- Job: it stops a palletiser's lift carriage at the top, by meeting a fixed buffer if the drive overruns.
- Datum: the top face of a 15 mm steel plate on the carriage, tapped M12, which carries this part upright.
- With the carriage at the top of its normal travel, the buffer's face is 298 mm above the datum. Contact may come only after 5 mm of overrun.
- On the way it passes a 26 mm hole in a fixed plate.
- It stands inside a pleated cover, with a toothed rack 14 mm from its side.
- Load: 6 kN in compression, from as much as 600 mm/s.
- It must come out for service with simple tools.
- 60 a year.

298 mm less 5 mm of free overrun sets the length at 293 mm. The part is a rod of 20 mm bright C45 bar, which needs no turning along its length and passes the 26 mm hole with 3 mm all round.

As a column fixed at one end it buckles at π²EI / 4L² = 47 kN, against 6 kN. At its weakest section, the cross hole, the stress is 33 MPa.

The lower end is turned to an M12 stud, 16.5 mm long, which has 12 mm of thread in the plate. An undercut behind the thread lets the 20 mm shoulder seat flat, so the blow goes through the shoulder and not the thread.

A 6.6 mm cross hole, 30 mm above the seat, takes a tommy bar. No flats have to be milled, and the rod can be tightened inside the opened cover.

The model, in build123d:

```python
"""Top striker."""

from build123d import *

LIFT_RANGE = (-980, 1020)  # the carriage's normal travel, down and up from ARM_Z
CLEAR = {3: 3.4, 4: 4.5, 5: 5.5, 6: 6.6, 8: 9, 10: 11, 12: 13.5, 16: 17.5, 20: 22}  # ISO 273
SEAT_T = 25
SEAT_Z = 10
SEAT_RECESS = 2
RING_Z = SEAT_Z + SEAT_T - SEAT_RECESS
RING_H = 50
FOOT_T = 25
FOOT_SPIGOT = 3
FOOT_Z = RING_Z + RING_H - FOOT_SPIGOT
MAST_L = 2830
MAST_Z = FOOT_Z + FOOT_T
MAST_TOP = MAST_Z + MAST_L
TOP_T = 12
CAP_T = 10
CAP_Z = MAST_TOP + TOP_T
CROWN_H = 120
CROWN_T = 4
TOP_BUFFER = (100, 80, 12, 18)
STRIKER_D = 20
OVERRUN = 5
ARM_Z = 1510
CARRIAGE_HIGH = 150
BELLOWS_PLATE_T = 15
BELLOWS_HIGH = ARM_Z + CARRIAGE_HIGH + BELLOWS_PLATE_T
TOP_STRIKER_L = CAP_Z + CAP_T + CROWN_H - CROWN_T - TOP_BUFFER[1] - OVERRUN - BELLOWS_HIGH - LIFT_RANGE[1]
X, Y, Z = Vector(1, 0, 0), Vector(0, 1, 0), Vector(0, 0, 1)


def at(point, z_dir=Z, x_dir=None):
    """A place: its origin, and the ways of its z and x axes."""
    return Plane(point, x_dir=x_dir or (Y if abs(z_dir.X) > 0.9 else X), z_dir=z_dir).location


def outline(points, radius=0, plane=Plane.XY):
    area = sum(a[0] * b[1] - b[0] * a[1] for a, b in zip(points, [*points[1:], points[0]]))
    with BuildSketch(plane) as sketch:
        Polygon(*(points if area > 0 else points[::-1]), align=None)
        if radius:
            fillet(sketch.vertices(), radius)
    return sketch.sketch


def half_section(points):
    """(radius, z) points, to be revolved about z."""
    return outline(points, plane=Plane.XZ)


def drilled(places, diameter, depth=None):
    with Locations(*places):
        Hole(diameter / 2, depth)


STRIKER_STUD = [(4.8, -16.5), (6, -15.3), (6, -3), (4.6, -3), (4.6, 0)]
length = TOP_STRIKER_L

with BuildPart() as rod:
    revolve(half_section([(0, STRIKER_STUD[0][1]), *STRIKER_STUD, (STRIKER_D / 2, 0), (STRIKER_D / 2, length), (0, length)]), Axis.Z)
    drilled([at((0, 0, 30), X)], CLEAR[6])  # for a tommy bar

result = rod.part
```
